The crown is the piece in which three folding legs, a central guide tube and a lifting gear meet on an instrument stand. Datum: top centre, with legs at 0°, 120° and 240°.

- Gear housing: it sits on top with a spigot 40 mm across and 12 long. Three M4 screws reach 8 mm into the crown, at radius 26 (27.4° and 72.6°) and 24.7 (171.8°). Its outline spans -33 to 30 mm in x and -24 to 27 mm in y from the centre, on axes turned 50° from the leg at 0°.
- Guide tube: 40 mm across, bonded in from below up to the spigot.
- Legs: each head is 38 mm wide with a 1 mm washer each side and a barrel of 17 mm radius. It turns on an 8 × 50 mm pin at radius 46, 17 mm down, from vertical to 31° outward.
- A spirit level, 10 mm across, must be visible from above.
- Loads: 190 N on a leg's hinge, 6 N m of tilt from the gear housing.
- 200 a year, indoors.

One block of 6061-T6 is milled, so that the central bore and all three hinges keep their places to each other.

The body is a six-sided block 34 mm deep. Its faces lie 56 mm from the centre at the legs and 48 mm between them. A skirt 50 mm across continues 16 mm below. The 40.1 mm bore therefore runs 50 mm: the gear's spigot takes 12 and the guide tube 38, a long bond against the 6 N m tilt.

Each leg has a slot 40.2 mm wide, which leaves 0.2 mm beside head and washers. It starts at radius 26, so the barrel clears its back by 3 mm and about 6 mm of wall remains round the bore. The hinge holes are reamed and blind: a pin enters from one side and cannot leave by the other. With 190 N on a hinge, the shorter of the pin's two seats, 2.6 mm long, sees 95 / (8 × 2.6) = 5 MPa.

The top edge is rounded by 5 mm. A 3 mm deep pocket holds the level beside the gear housing.

The model, in OpenSCAD:

```openscad
// Crown.

$fn = 192;
eps = 0.01;

STAND_TURN = -52;
GEAR_TURN = -2;
CORNER_R = 3.2;  // inside corners keep a cutter's radius
LEAD_IN = 0.5;
BOND = 0.1;
M4_PITCH = 0.7;
GEAR_SCREWS = [[24, 10], [24, -10], [-13, 21]];
GUIDE_D = 40;
CROWN_FLAT = 48;
CROWN_TIP = 56;
CROWN_H = 34;
CROWN_SKIRT = [50, 16];
CROWN_EDGE = 5;
CROWN_SLOT = 26;
LEVEL_AT = [44, 201];
LEVEL_D = 10;
HINGE_R = 46;
HINGE_DROP = 17;
HINGE_PIN = 8;
HINGE_WASHER_T = 1;
HINGE_HOLE = HINGE_PIN + 0.03;
HINGE_MOUTH = 33;
HINGE_END = 23.5;
HINGE_SIDES = [1, 1, -1];  // the pins go in from the flats at 60° and 180°
HEAD_HALF = 19;

// Hole profiles are lists of [diameter, depth] corners.
function plain(d, depth) = [[d, 0], [d, depth]];
function drill_end(d, depth, point = 140) = [[d, depth], [0, depth + d / 2 / tan(point / 2)]];
function seat(d, depth, lead = LEAD_IN) = [[d + 2 * lead, 0], [d, lead], [d, depth]];
function tap_drill(d, pitch) = round((d - pitch) / 0.05) * 0.05;

function reamed(d, depth, beyond = 1, point = 140) =
    let (core = tap_drill(d, 0.2))
    concat(seat(d, depth, 0.3), [[core, depth]], drill_end(core, depth + beyond, point));

function tapped(d, depth, pitch) =
    let (core = tap_drill(d, pitch))
    concat(plain(d, depth), [[core, depth]], drill_end(core, depth + 2 * pitch));

// A hole going down from its mouth at the origin.
module hole(profile) {
    last = profile[len(profile) - 1];
    rotate_extrude()
        polygon(concat(
            [[0, eps], [profile[0][0] / 2, eps]],
            [for (p = profile) [p[0] / 2, -p[1]]],
            last[0] > 0 ? [[0, -last[1]]] : []
        ));
}

// Side view across one tip and the flat opposite, with the top edges rounded.
module crown_side() {
    hull() {
        translate([-CROWN_FLAT, -CROWN_H])
            square([CROWN_FLAT + CROWN_TIP, CROWN_H - CROWN_EDGE]);
        for (x = [-CROWN_FLAT + CROWN_EDGE, CROWN_TIP - CROWN_EDGE])
            translate([x, -CROWN_EDGE])
                circle(CROWN_EDGE);
    }
}

module crown_body() {
    intersection_for(k = [0:2])
        rotate(120 * k)
            rotate([90, 0, 0])
                linear_extrude(4 * CROWN_TIP, center = true)
                    crown_side();
}

module slot() {
    translate([CROWN_SLOT + 25, 0, -CROWN_H - eps])
        linear_extrude(CROWN_H + 2 * eps)
            offset(r = CORNER_R)
                offset(delta = -CORNER_R)
                    square([50, 2 * (HEAD_HALF + HINGE_WASHER_T) + 0.2], center = true);
}

difference() {
    union() {
        crown_body();
        translate([0, 0, -CROWN_H - CROWN_SKIRT[1]])
            cylinder(d = CROWN_SKIRT[0], h = CROWN_SKIRT[1] + 1);
    }

    for (k = [0:2])
        rotate(120 * k)
            slot();

    hole(seat(GUIDE_D + BOND, CROWN_H + CROWN_SKIRT[1] + eps));

    rotate(GEAR_TURN - STAND_TURN)
        for (p = GEAR_SCREWS)
            translate(p)
                hole(tapped(4, 9.5, M4_PITCH));

    rotate(LEVEL_AT[1])
        translate([LEVEL_AT[0], 0, 0])
            hole(plain(LEVEL_D + BOND, 3));

    for (k = [0:2])
        rotate(120 * k)
            translate([HINGE_R, HINGE_SIDES[k] * HINGE_MOUTH, -HINGE_DROP])
                rotate([-90 * HINGE_SIDES[k], 0, 0])
                    hole(reamed(HINGE_HOLE, HINGE_MOUTH + HINGE_END, beyond = 0.5, point = 118));
}
```
